This is the crosswise beam under the knife of a hand guillotine for flooring. Datum in mm: x from the head's centre plane toward the table, y from mid-width, z from the ground.

- Sits between two end housings, 362 apart. Each has a spigot 8.5 long (x -23.75 to -0.25, z 8 to 36) that carries the beam on its top, and M8 bolts at x ±10.5, z 43.
- Holds a plastic strip centred on x 0: 5 high, 19 wide at the foot, 16 at the top, top at z 54. A separate clamp bar, seated at z 49 from x -28, holds its outfeed flank with M4 screws at x -19, y 0 and ±135.
- Table top: 4 thick, surface at z 54, front edge x 16.5, M4 screws at x 24.5, y 0, ±75, ±150.
- Side rails butt at x 29. Their M6 threads lie at y ±168, z 13 and 29.5.
- Load: 16 kN down over the middle 300.
- Damp sites; 4,000 a year.

Every interface except the rails' screws runs the full width or enters from an end or the top, so one extruded section in 6061-T6 does most of the work. It is sawn to 362 mm, milled, drilled and anodised.

Two chambers lighten it. The first takes the housings' spigots, and its roof at z 36 bears on them. Above it 13 mm of solid metal holds the M8 ports, tapped 28 mm deep, and the M4 clamp threads. The wall toward the rails is 7 mm thick.

The rails' M6 screws sit inside the second chamber. Holes of 11 mm through the outfeed wall and the web let their 10 mm heads and the key through. The screws must go in before the end housings: a fitted spigot reaches in to y 172.5 and the heads to 173, so it blocks them by 0.5 mm, though the key still passes.

Half the load on a 106 mm arm gives 8 kN x 106 mm = 850 Nm. With a second moment of about 338,000 mm⁴ and 27 mm to the bottom face, that is about 67 MPa.

One flank of the strip's groove is undercut in the section with 0.2 mm of play. The other side is left open for the clamp bar.

The model, in OpenSCAD:

```openscad
// Cutting base.

$fn = 96;

CLEAR = [[4, 4.5], [5, 5.5], [6, 6.6], [8, 9], [12, 13.5]];  // clearance holes
CORE = [[4, 3.3], [5, 4.2], [6, 5], [8, 6.8], [12, 10.2]];  // tap drills
SIDES = [-1, 1];  // near, far
DRILL_POINT = 118;
TABLE_Z = 54;
TOP_T = 4;
FRAME_Z = TABLE_Z - TOP_T;
RAIL_X0 = 29;
RAIL_Y = 163;
RAIL_Z = 3;
RIB_R = 5;
PORT_ZS = [13, 29.5];
PORT_Y = RAIL_Y + RIB_R;
FRONT_THREAD = 8;
FRONT_X = 24.5;
FRONT_YS = [-150, -75, 0, 75, 150];
HEAD_Y = 181;
BOLT_XS = [-10.5, 10.5];
BOLT_Z = 43;
BOLT_THREAD = 28;
BASE_X0 = -28;
BASE_X1 = RAIL_X0;
BASE_FLOOR = 7;
BASE_ROOF = 36;
REBATE_X = 15;
CHAMBERS = [[-24, 0], [4, 22]];  // the rails' screws are reached through both
KEY_HOLE = 11;
STRIP_TOP = 16;
STRIP_FOOT = 19;
STRIP_H = 5;
STRIP_PLAY = 0.2;
ANVIL_Z = TABLE_Z - STRIP_H;  // with the clamp's screws out, the anvil lifts out
CLAMP_X = -19;
CLAMP_YS = [-135, 0, 135];
eps = 0.01;

// A blind thread with the tap's run-out under it, down from the origin.
module tapped(m, thread) {
    core = lookup(m, CORE) / 2;
    depth = thread + m / 3;
    tip = depth + core / tan(DRILL_POINT / 2);
    rotate_extrude()
        polygon([[0, eps], [m / 2, eps], [m / 2, -thread], [core, -thread], [core, -depth], [0, -tip]]);
}

// An XZ profile, extruded along Y to both sides of the origin.
module along_y(length) {
    rotate([90, 0, 0])
        linear_extrude(length, center = true)
            children();
}

// A rounded rectangle between two corners, along the whole base.
module window(x0, x1, z0, z1, r) {
    along_y(2 * (HEAD_Y + eps))
        offset(r = r) offset(delta = -r)
            translate([x0, z0]) square([x1 - x0, z1 - z0]);
}

module profile(r) {
    offset(r = -r) offset(delta = r)  // inner corners
        offset(r = r) offset(delta = -r)  // outer corners
            polygon([
                [BASE_X0, RAIL_Z], [BASE_X1, RAIL_Z], [BASE_X1, FRAME_Z], [REBATE_X, FRAME_Z], [REBATE_X, TABLE_Z],
                [STRIP_TOP / 2 + STRIP_PLAY, TABLE_Z], [STRIP_FOOT / 2 + STRIP_PLAY, ANVIL_Z], [BASE_X0, ANVIL_Z],
            ]);
}

difference() {
    along_y(2 * HEAD_Y) profile(0.5);

    for (chamber = CHAMBERS)
        window(chamber[0], chamber[1], BASE_FLOOR, BASE_ROOF, 1);

    for (x = BOLT_XS) {
        translate([x, 0, BOLT_Z])
            rotate([90, 0, 0])
                cylinder(d = lookup(8, CORE), h = 2 * (HEAD_Y + eps), center = true);
        for (side = SIDES)
            translate([x, side * (HEAD_Y + eps), BOLT_Z])
                rotate([side * 90, 0, 0])
                    cylinder(d = 8, h = BOLT_THREAD + eps);
    }

    for (side = SIDES, z = PORT_ZS) {
        translate([BASE_X0 - eps, side * PORT_Y, z])
            rotate([0, 90, 0])
                cylinder(d = KEY_HOLE, h = CHAMBERS[1][0] - BASE_X0 + 2 * eps);
        translate([CHAMBERS[1][1] - eps, side * PORT_Y, z])
            rotate([0, 90, 0])
                cylinder(d = lookup(6, CLEAR), h = BASE_X1 - CHAMBERS[1][1] + 2 * eps);
    }

    for (y = FRONT_YS)
        translate([FRONT_X, y, FRAME_Z]) tapped(4, FRONT_THREAD);
    for (y = CLAMP_YS)
        translate([CLAMP_X, y, ANVIL_Z]) tapped(4, FRONT_THREAD);
}
```
